- Keeps an aluminium piston from touching its anodised cylinder.
- Cylinder bore: 83 mm.
- Piston: 82.4 mm across, with a groove 3.7 mm wide and 80 mm across its floor. The groove starts 1.3 mm from the head's outer edge, and the band has to get in over that edge.
- Side load: up to 1.2 kN at 6 bar, because the piston pushes a rack that lies off its axis.
- Motion: 25 mm strokes in oil-misted air. A separate ring does the sealing.
- The drive sits above a hot pipe, so allow for a 50 K rise.
- Two per valve, 6,000 a year.

Acetal slides well on anodised aluminium and is springy enough to open over the head. The band is turned from tube and slit once.

It measures 82.8 mm outside: 0.1 mm a side from the bore, and 0.2 proud of the piston, so the band touches first. Inside it is 80 mm and rests on the groove's floor, which carries the load through 1.4 mm of plastic. At 3.5 mm wide it has 0.2 mm of end play.

On its projected area the load makes 1,200 / (82.8 x 3.5) = 4 MPa, low for acetal.

The slit is 1.5 mm. Round a 256 mm circumference acetal grows about 1.1 mm more than aluminium over 50 K, so the ends don't meet and the band can't jam in the bore.

The model, in OpenSCAD:

```openscad
// Piston band, where it sits on the piston: z points outward, and the head's outer edge is at z = 11.5.

$fn = 360;

PLAY = 0.1;
CYLINDER = 83;
PISTON_BAND = [80, 6.5, 10.2];

bore = CYLINDER;
seat = PISTON_BAND;
play = 2 * PLAY;

d = seat[0];
z0 = seat[1];
z1 = seat[2];

module band() {
    translate([0, 0, z0 + PLAY])
        linear_extrude(z1 - z0 - 2 * PLAY)
            difference() {
                circle(d = bore - play);
                circle(d = d);
            }
}

module gap() {
    translate([-1.5 / 2, bore / 2 - 10 / 2, z0])
        cube([1.5, 10, z1 - z0]);
}

difference() {
    band();
    gap();
}
```
